The small mirror of a space telescope hangs from a bulkhead by three M4 screws on a 29 mm radius. Between bulkhead and mirror mount, at each screw, goes a distance piece that sets the mirror's tilt and its coarse focus.

- The nominal gap is 5 mm; the true height is found by measuring each telescope.
- The mount's flat face runs from a 40 mm pilot out to a diameter of 69 mm.
- The setting must not creep under the screws' clamping, over five years in vacuum.
- Three per telescope, 36 a year.

Each telescope needs its own heights, so the piece must be quick to trim. I make it a plain stainless ring, parted from bar and faced to the measured size. With the screws on a 29 mm radius, one ring stands 43.5 mm from the line through the other two, so 0.01 mm off its height tilts the mirror by 0.23 mrad. A lathe or grinder can hold that.

The outside is 10 mm. At a 29 mm radius it then covers 24 to 34 mm, inside the mount's flat of 20 to 34.5 mm, so the whole ring bears. The bore is 4.5 mm, which clears the M4 screw. That leaves 63 mm² of metal: a clamping force of 2 kN presses it with 32 MPa, far too little for stainless steel to creep.

The model, in CadQuery:

```python
"""Secondary shim."""

import cadquery as cq

CLEAR = {2.5: 2.9, 3: 3.4, 4: 4.5, 5: 5.5, 6: 6.6}
SHIM = (10, 5)

result = (
    cq.Workplane("XY")
    .circle(SHIM[0] / 2)
    .circle(CLEAR[4] / 2)
    .extrude(SHIM[1])
)
```
